Please draw the back half of a toy robot's chest. Datum: chest centre line (X to the right, as seen from the robot's front), floor (Y up), seam with the front half (Z to the rear).

- Front half: 2.6 mm screws from behind at (±29, 71.2) and (±21.5, 35.6).
- Heart: spins in an opening right through the chest, radius 18.3, Y 38 to 69. Its axis crosses X 0 at Y 54 and leans 2.5° to the right. Below is a 2 mm pin, whose foot stands at Y 33.6; above, a fixed collar 17 across with a groove 12.4 across, Y 71.9 to 73.6.
- Arms: axes from (±42, 58.5), drooping 13°. Journal 13 by 2 long, flange 17 by 2, then a click wheel 15 across.
- Head: its rear shell has sockets of 9.4 mm at (34.4, 85.9) and (-35.5, 88.9), Z 10 to 14. Before that shell goes on, screws on the same axes are driven from behind, through this half, into the head's face shell.
- Legs: a seat 57 wide at Y 29, with M3 screws from below at X ±11.5 into nuts 5.5 across flats.

Each arm is pulled outward with 90 N. Yearly: 100,000.

Everything that turns in the chest lies on the seam, so this half is mostly half bearings. Closing the two halves traps arms, heart pin and collar at once, with no fasteners of their own. It is moulded in ABS with 1.8 mm walls.

An arm's flange bears on a ring between 17 and 13.3 mm, about 88 mm² over both halves, so 90 N presses with only 1 MPa. Ribs behind the flange cradle the click wheel.

The screws stand in 8.6 mm towers. A spigot 0.9 mm long on each enters the front half and lines the two up, so the half bearings meet without a step.

Two tubes of 9.2 mm rise beside the neck on webs 3.2 thick and fit the head's sockets. They are bored 5.6 mm, so screw and screwdriver pass through them. In the waist, ribs form pockets that keep the leg nuts from turning. The opening's wall runs right through and stiffens the shell round the heart.

CAD program (CadQuery, mm):

```python
"""Chest rear. It is built with Z to the rear, as in the brief, and mirrored at the end: in the finished solid X runs to the right as seen from the robot's front, Z runs forward, and this half lies at negative Z."""

import cadquery as cq
from math import atan2, cos, degrees, dist, radians, sin, tan

WALL, THIN, RIB = 2.0, 1.8, 1.4  # head and legs; chest and knobs; ribs
DRAFT, RIB_DRAFT, FLANK_DRAFT, SHUT_DRAFT = 1.0, 0.6, 2, 3  # walls; ribs; flanks of shafts that lie in the parting; openings in a seam
PLAY = 0.15  # on each side of a journal
SCREW_HOLE = 2.9
SCREW_WELL = 5.6
TOWER = 8.6
KEY_L = 4.2
NUT_FLATS = 5.5
M3_L = 10
COCK, COCK_Y = 2.5, 100
CLICK_CAP_R = 7.5
CLICK_CAP = 1.6
HEART_X = 2
CHEST_CORNERS, CHEST_SAG = [(31, 39, 9, 2.2), (35.3, 76.7, 7, 0)], 8
WINDOW_CORNERS, WINDOW_SAG = [(15.5, 39.6, 12, 3.2), (27.9, 65.5, 4, 0), (19.5, 72.3, 5, 0)], 3
CHEST_TOP, CHEST_FRONT, CHEST_SLOPE, CHEST_DRAFT, CHEST_EDGE = 76.7, 22.4, 8, 3, 4
BIB_HALF, BIB_H = 17, 3.2
WAIST_HALF, WAIST_Y, WAIST_TOP, WAIST_FRONT = 28.3, 29, 44, 14.3
SHOULDER_X, SHOULDER_Y, SHOULDER_DROOP, SHOULDER_L, SHOULDER_ROOT, SHOULDER_FACE, SHOULDER_FRONT = 42, 58.5, 13, 14, 14.8, 13.4, 14.5
CHEST_SCREWS = [(x * 29, 71.2) for x in (-1, 1)] + [(x * 21.5, 35.6) for x in (-1, 1)]
LEG_SCREWS = [(-11.5, 0), (11.5, 0)]
LEG_SEAT = WAIST_Y - 3.5
CHEST_SEAT, CHEST_SPIGOT, NECK_HALF, NECK_FRONT = 1.4, 4.8, 17.5, 16
NECK_SCREWS = [(-35, 87.4), (35, 87.4)]
LUG_D = 9.2
LUG_WEB = 3.2
LUG_ROOT = (28.5, 75.4)
LUG_FRONT = 12.8
LUG_BACK = 14
PIVOT_D = 2
PIVOT_FOOT = 33.6
PIVOT_BOSS_R = 8
PIVOT_BOSS_TOP = 37.8
HEART_COLLAR_D = 17
COLLAR_TUBE_D = 12.4
COLLAR_GROOVE = (71.9, 73.6)
ARM_JOURNAL_D = 13
ARM_JOURNAL_L = 2
ARM_FLANGE_D = 17


def spot(x, y, angle=0):
    """A place in the XY plane, turned about Z."""
    return cq.Location((x, y, 0), (0, 0, 1), angle)


COCKED = spot(0, COCK_Y, -COCK) * spot(0, -COCK_Y)  # the head's frame within the chest's
ALONG_Y = spot(0, 0, 90)
CHEST_HEART = COCKED * spot(HEART_X, 0) * ALONG_Y
SHOULDERS = [spot(-SHOULDER_X, SHOULDER_Y, 180 + SHOULDER_DROOP), spot(SHOULDER_X, SHOULDER_Y, -SHOULDER_DROOP)]
ARM_WHEEL = -ARM_JOURNAL_L - WALL


def slope(angle):
    return tan(radians(angle))


def bearing(a, b):
    return degrees(atan2(b[1] - a[1], b[0] - a[0]))


def toward(angle):
    return cq.Vector(cos(radians(angle)), sin(radians(angle)), 0)


def about(middle, width):
    return middle - width / 2, middle + width / 2


def post(places, d, tip, root, draft=RIB_DRAFT):
    """Round bosses, or the holes that core pins leave: d across at the tip, wider toward the root."""
    length = abs(tip - root)
    pins = [
        cq.Solid.makeCone(d / 2, d / 2 + length * slope(draft), length, cq.Vector(x, y, tip), cq.Vector(0, 0, root - tip))
        for x, y in places
    ]
    return cq.Workplane().newObject(pins)


def rib(xs, ys, tip, root, draft=RIB_DRAFT, at=cq.Location()):
    """A rib or a pocket that spans xs and ys at its tip, and is wider toward the root."""
    wide, deep, high = abs(xs[1] - xs[0]), abs(ys[1] - ys[0]), abs(tip - root)
    more = high * slope(draft)
    wedge = cq.Solid.makeWedge(wide, high, deep, -more, -more, wide + more, deep + more)
    upright = cq.Location((-wide / 2, deep / 2, 0), (1, 0, 0), 90)
    place = cq.Location((sum(xs) / 2, sum(ys) / 2, tip), (1, 0, 0), 180 if root < tip else 0)
    return cq.Workplane(obj=wedge.moved(at * place * upright))


def turned(profile, at=cq.Location()):
    """A round shape on the X axis from (x, radius) points. Its seam lies on the parting."""
    points = list(dict.fromkeys([(profile[0][0], 0), *profile, (profile[-1][0], 0)]))
    body = cq.Workplane().polyline(points).close().revolve(360, (0, 0, 0), (1, 0, 0))
    return cq.Workplane(obj=body.val().moved(at))


def steps(start, *lands):
    """The profile of a stepped shaft: from start, each land is (diameter, where it ends)."""
    ends = [start, *(end for _, end in lands)]
    return [(x, d / 2) for (d, _), a, b in zip(lands, ends, ends[1:]) for x in (a, b)]


def parted(start, *lands):
    """As steps, for a shaft or its room that lies in the parting of its mould: shoulders and ends lean back."""
    ends, radii, profile = [start, *(end for _, end in lands)], [0, *(d / 2 for d, _ in lands), 0], []
    for x, before, after in zip(ends, radii, radii[1:]):
        back = (after - before) * slope(FLANK_DRAFT)
        profile += [(x + min(back, 0), before), (x + max(back, 0), after)]
    return profile


def within(side, point):
    """The way inward from a side to a point, and how deep the point lies."""
    middle, normal, centre = side
    if centre is None:
        return normal, (point - middle).dot(normal)
    return (centre - point).normalized(), (centre - middle).Length - (centre - point).Length


def outline(corners, sag, inset=0.0, shrink=0.0):
    """A symmetric outline of arcs with rounded corners, from the corners of its right half; inset moves it inward, and shrink moves it further once it is rounded."""
    ring = [*corners, *((-x, y, r, b) for (x, y, r, _), b in zip(corners[::-1], [*(c[3] for c in corners[-2::-1]), sag]))]
    chords, points = [], []
    for a, b in zip(ring, ring[1:] + ring[:1]):
        start, end = cq.Vector(a[0], a[1], 0), cq.Vector(b[0], b[1], 0)
        inward, turn = bearing(a, b) + 90, 2 * degrees(atan2(2 * a[3], (end - start).Length))
        chords.append((toward(inward - turn), (start + end) * 0.5 + toward(inward) * (inset - a[3]), toward(inward + turn)))
    for corner, before, after in zip(ring, chords[-1:] + chords[:-1], chords):
        points.append(cq.Vector(corner[0], corner[1], 0) + (before[2] + after[0]) * (inset / (1 + before[2].dot(after[0]))))

    sides = []
    for corner, (normal, middle, _), a, b in zip(ring, chords, points, points[1:] + points[:1]):
        centre = cq.Edge.makeThreePointArc(a, middle, b).arcCenter() if corner[3] else None
        sides.append((middle, normal, centre))

    rounds = []  # the start, middle and end of each corner's arc
    for corner, centre, before, after in zip(ring, points, sides[-1:] + sides[:-1], sides):
        radius = max(corner[2] - inset - shrink, 0)
        for _ in range(12):  # the arc's centre lies equally deep within both sides
            (n1, d1), (n2, d2) = within(before, centre), within(after, centre)
            e1, e2, lean = radius + shrink - d1, radius + shrink - d2, n1.dot(n2)
            centre = centre + (n1 * (e1 - lean * e2) + n2 * (e2 - lean * e1)) * (1 / (1 - lean**2))
        rounds.append([centre - n * radius for n in (n1, (n1 + n2).normalized(), n2)])

    edges = []
    for side, here, there in zip(sides, rounds, rounds[1:] + rounds[:1]):
        if (here[2] - here[0]).Length > 1e-6:
            edges.append(cq.Edge.makeThreePointArc(*here))
        if side[2] is None:
            edges.append(cq.Edge.makeLine(here[2], there[0]))
        else:
            middle = side[0] + within(side, side[0])[0] * shrink
            edges.append(cq.Edge.makeThreePointArc(here[2], middle, there[0]))
    return cq.Wire.assembleEdges(edges)


def drafted(corners, sag, inset, root, tip, draft):
    """A solid on an outline that runs from the height root to the height tip, narrowing by the draft."""
    wires = [
        outline(corners, sag, inset, abs(z - root) * slope(draft)).moved(cq.Location((0, 0, z)))
        for z in (root, tip)
    ]
    return cq.Workplane(obj=cq.Solid.makeLoft(wires, True))


def chest_slope(inset=0.0):
    """The plane of the chest's front, with its origin at the top."""
    return cq.Plane(
        origin=(0, CHEST_TOP, CHEST_FRONT - inset),
        xDir=(1, 0, 0),
        normal=(0, -sin(radians(CHEST_SLOPE)), cos(radians(CHEST_SLOPE))),
    )


def chest_form(inset=0.0):
    """One half of the chest: the barrel with its window, the waist and the shoulders; or, with an inset, the room in it."""
    past = 1 if inset else 0
    barrel = (
        drafted(CHEST_CORNERS, CHEST_SAG, inset - past * slope(CHEST_DRAFT), -past, CHEST_FRONT + 1, CHEST_DRAFT)
        .cut(cq.Workplane(chest_slope(inset)).rect(200, 200).extrude(50))
        .faces(">Z").edges().fillet(CHEST_EDGE - inset)
    )
    waist = (
        drafted([(WAIST_HALF, WAIST_Y, 3.4, 0), (WAIST_HALF, WAIST_TOP, 3.4, 0)], 0, inset, -past, WAIST_FRONT - inset, RIB_DRAFT)
        .faces(">Z").edges().fillet(1.2 - inset / 3)
    )
    shoulder = (
        drafted([(SHOULDER_ROOT, -SHOULDER_L, 5, 0), (SHOULDER_FACE, 0, 5, 0)], 0,
                inset - past * slope(CHEST_DRAFT), -past, SHOULDER_FRONT - inset, CHEST_DRAFT)
        .faces(">Z").edges().fillet(3.8 - inset)
        .rotate((0, 0, 0), (0, 0, 1), -90)
    )
    form = barrel.union(waist)
    for place in SHOULDERS:
        form = form.union(cq.Workplane(obj=shoulder.val().moved(place)))
    return form.cut(drafted(WINDOW_CORNERS, WINDOW_SAG, -inset, CHEST_FRONT + 1, -2, DRAFT))


def chest_outside():
    """Half the chest with its trim: a plate over the window, panel lines beside its lower corners, lines and studs on the shoulders."""
    lines = cq.Workplane()
    for way, shoulder in zip((-1, 1), SHOULDERS):
        lines = lines.union(rib((-7, 7), about(0, 0.8), 9, CHEST_FRONT, at=spot(way * 25.5, 43.5, -way * 32)))
        lines = lines.union(rib((-6.5, 1), about(way * 5, 0.8), SHOULDER_FRONT - 3, CHEST_FRONT, at=shoulder))
    lines = lines.cut(chest_form(0.5))

    rims = [
        outline(WINDOW_CORNERS, WINDOW_SAG, inset).moved(chest_slope(depth).location * spot(0, -CHEST_TOP))
        for depth, inset in ((2.2, 0.7), (-0.4, -1.5))
    ]
    outside = chest_form().cut(cq.Workplane(obj=cq.Solid.makeLoft(rims, True))).cut(lines)

    plate_top = CHEST_TOP - 0.9
    plate = [(BIB_HALF, plate_top - BIB_H, BIB_H - 0.5, 0), (BIB_HALF, plate_top, 0, 0)]
    outside = outside.union(drafted(plate, 0, 0, NECK_FRONT + 1, CHEST_FRONT + 0.3, 2))

    low, high = SHOULDER_FRONT - 1.2, SHOULDER_FRONT + 0.5
    less = 2 * (high - low) * slope(10)
    for way, shoulder in zip((-1, 1), SHOULDERS):
        stud = (
            cq.Workplane("XY", origin=(-4.4, way * 8.2, low))
            .slot2D(4.6, 2, 90)
            .workplane(offset=high - low)
            .slot2D(4.6 - less, 2 - less, 90)
            .loft(ruled=True)
        )
        outside = outside.union(cq.Workplane(obj=stud.val().moved(shoulder)))

    boss = turned([(PIVOT_BOSS_TOP - 2, PIVOT_BOSS_R), (PIVOT_BOSS_TOP - 0.3, PIVOT_BOSS_R - 0.5), (PIVOT_BOSS_TOP, 2)], at=CHEST_HEART)
    return outside.union(boss.intersect(cq.Workplane().box(200, 200, 100, centered=(True, True, False))))


def chest_openings():
    """The room of what passes through the chest's seam: the heart's bearings, the neck, the arms and the legs' screws."""
    openings = (
        turned(steps(PIVOT_FOOT, (PIVOT_D + 0.2, PIVOT_BOSS_TOP + 1)), at=CHEST_HEART)
        .union(turned([(COLLAR_GROOVE[0] - 3.5, 0), *steps(COLLAR_GROOVE[0] - 2, (HEART_COLLAR_D + 0.4, COLLAR_GROOVE[0] + 0.05)),
                       *steps(COLLAR_GROOVE[0] + 0.35, (COLLAR_TUBE_D + 0.1, COLLAR_GROOVE[1] - 0.05), (HEART_COLLAR_D + 0.4, CHEST_TOP + 1))], at=CHEST_HEART))
        .union(rib(about(0, 2 * NECK_HALF), (COLLAR_GROOVE[1] + 0.3, CHEST_TOP + 0.5), NECK_FRONT, -1))
        .union(rib(about(0, 2 * NECK_HALF + 0.1), (COLLAR_GROOVE[1] + 1.3, CHEST_TOP + 2), NECK_FRONT, -1, draft=SHUT_DRAFT))
    )
    # the room of an arm's journal, flange and click wheel
    room = parted(ARM_WHEEL - KEY_L - CLICK_CAP - 0.4, (2 * (CLICK_CAP_R + PLAY), ARM_WHEEL - 0.2),
                  (ARM_FLANGE_D + 0.8, 0.2 - ARM_JOURNAL_L), (ARM_JOURNAL_D + 2 * PLAY, 1))
    for shoulder in SHOULDERS:
        openings = openings.union(turned([*room[:-1], (2, 0)], at=shoulder))
    for x, _ in LEG_SCREWS:
        openings = openings.union(turned(steps(WAIST_Y - 1, (3.4, LEG_SEAT + M3_L + 0.6)), at=spot(x, 0) * ALONG_Y))
        openings = openings.union(rib(about(x, NUT_FLATS + 0.2), (WAIST_Y + THIN, WAIST_Y + THIN + 1), 3.25, -1, draft=0))
    return openings


def neck_lugs():
    """Two tubes on webs, which rise into the head and are held in sockets of its rear shell."""
    screws = [(COCKED * spot(x, y)).toTuple()[0][:2] for x, y in NECK_SCREWS]
    lugs = cq.Workplane().union(post(screws, LUG_D, LUG_BACK, 0)).faces(">Z").edges().chamfer(0.3)
    for way, screw in zip((-1, 1), screws):
        root = (way * LUG_ROOT[0], LUG_ROOT[1])
        lugs = lugs.union(rib((0, dist(screw, root)), about(0, LUG_WEB), LUG_FRONT - 0.8, 0, at=spot(*screw, bearing(screw, root))))
    return lugs.cut(post(screws, SCREW_WELL, LUG_BACK, 0))


def make_chest_rear():
    deep = CHEST_FRONT + 2
    ribs = cq.Workplane().union(post(CHEST_SCREWS, TOWER, 0, deep))
    for x, y in CHEST_SCREWS[2:]:  # the wells are tied into the waist's corners
        ribs = ribs.union(rib(about(x * 1.07, TOWER + 1.4), (WAIST_Y, y + 3.5), 0, deep))
    ribs = ribs.union(rib(about(HEART_X, 4.4), (WAIST_Y, PIVOT_BOSS_TOP), 0, deep, at=COCKED))
    for x, _ in LEG_SCREWS:  # pockets for the nuts of the legs' screws
        for way in (-1, 1):
            ribs = ribs.union(rib(about(x + way * (NUT_FLATS + 0.3 + RIB) / 2, RIB), (WAIST_Y, WAIST_TOP), 0, deep))
        ribs = ribs.union(rib(about(x, RIB), (WAIST_Y, WAIST_TOP), 3.3, deep))
    end = -KEY_L - CLICK_CAP
    for shoulder in SHOULDERS:  # the cradles and end stops of the click wheels
        wheel = shoulder * spot(ARM_WHEEL, 0)
        ribs = ribs.union(rib((end + 0.1, -KEY_L - 0.1), about(0, 2 * CLICK_CAP_R + 5), 0, deep, at=wheel))
        ribs = ribs.union(rib((end - 4.5, end + 0.5), about(0, RIB), 0, deep, at=wheel))

    holes = (
        chest_openings()
        .union(post(CHEST_SCREWS, SCREW_WELL, CHEST_SEAT, deep, draft=0.5))
        .union(cq.Workplane("XY", origin=(0, 0, -2)).pushPoints(CHEST_SCREWS).circle(SCREW_HOLE / 2).extrude(4))
    )
    chest = (
        chest_outside()
        .union(neck_lugs())
        .cut(chest_form(THIN).cut(ribs))
        .union(post(CHEST_SCREWS, CHEST_SPIGOT, -0.9, 0))
        .cut(holes)
    )
    return chest.mirror("XY")


result = make_chest_rear()
```
